- A gel tray needs an edge along each side, to hold the combs in line and to give fingers a grip.
- Datum: the tray wall's outer face, at its top edge, mid-length. The wall is acrylic, 150 mm long and 27 mm high.
- Combs drop in at 8 and 56 mm either side of the middle. Their ears need 5 mm lengthwise and lie 4 to 8 mm out from the datum.
- The tank's side wall stands 1 to 7 mm out. Its notch passes below, 7 mm down and 152 mm long. Buffer must not wick across between the two.
- The lid is 1 mm above the datum, and its skirt 10 mm out.
- Tray and gel weigh 6.5 N, lifted at both sides.
- Make 800 a year.

The gap over the notch decides the thickness. The top is flush with the tray wall, 7 mm above the notch, so a 4 mm strip leaves 3 mm, too wide for buffer to bridge and wick. A 6 mm strip would leave only 1 mm.

The strip is acrylic, routed to 150 x 8 mm and polished. It reaches 1 mm past the tank wall and stays 2 mm inside the lid's skirt. Fingers pinch its outer edge against the inside of the tray wall.

Four slots, 5 mm wide and 4 mm deep, open at the outer edge for the combs' ears. Their round ends suit the cutter, and 4 mm of strip remains behind each.

The cemented face is 150 x 4 = 600 mm² for about 3.3 N of lift, so it needs no other fixing.

The part in FreeCAD (millimetres):

```python
"""Tray flange. Cemented to the outside of the tray's wall, flush with its top. z = 0 is its underside, 4 mm below the datum."""

import FreeCAD as App
import Part
from FreeCAD import Vector

TRAY_L = 150
FLANGE_W = 8
FLANGE_T = 4  # leaves a gap over the notch too wide to wick buffer
COMB_X, COMB_W, COMB_DEPTH = (-56, -8, 8, 56), 5, 4


def comb_slot(x):
    """Round-bottomed slot, open past the flange's outer edge."""
    r = COMB_W / 2
    y_arc = FLANGE_W - COMB_DEPTH + r
    y_end = FLANGE_W + COMB_DEPTH
    left, right = Vector(x - r, y_arc, 0), Vector(x + r, y_arc, 0)
    end_left, end_right = Vector(x - r, y_end, 0), Vector(x + r, y_end, 0)
    wire = Part.Wire([
        Part.LineSegment(end_left, left).toShape(),
        Part.Arc(left, Vector(x, y_arc - r, 0), right).toShape(),
        Part.LineSegment(right, end_right).toShape(),
        Part.LineSegment(end_right, end_left).toShape(),
    ])
    return Part.Face(wire).extrude(Vector(0, 0, FLANGE_T))


flange = Part.makeBox(TRAY_L, FLANGE_W, FLANGE_T, Vector(-TRAY_L / 2, 0, 0))
result = flange.cut([comb_slot(x) for x in COMB_X])
Part.show(result)
```
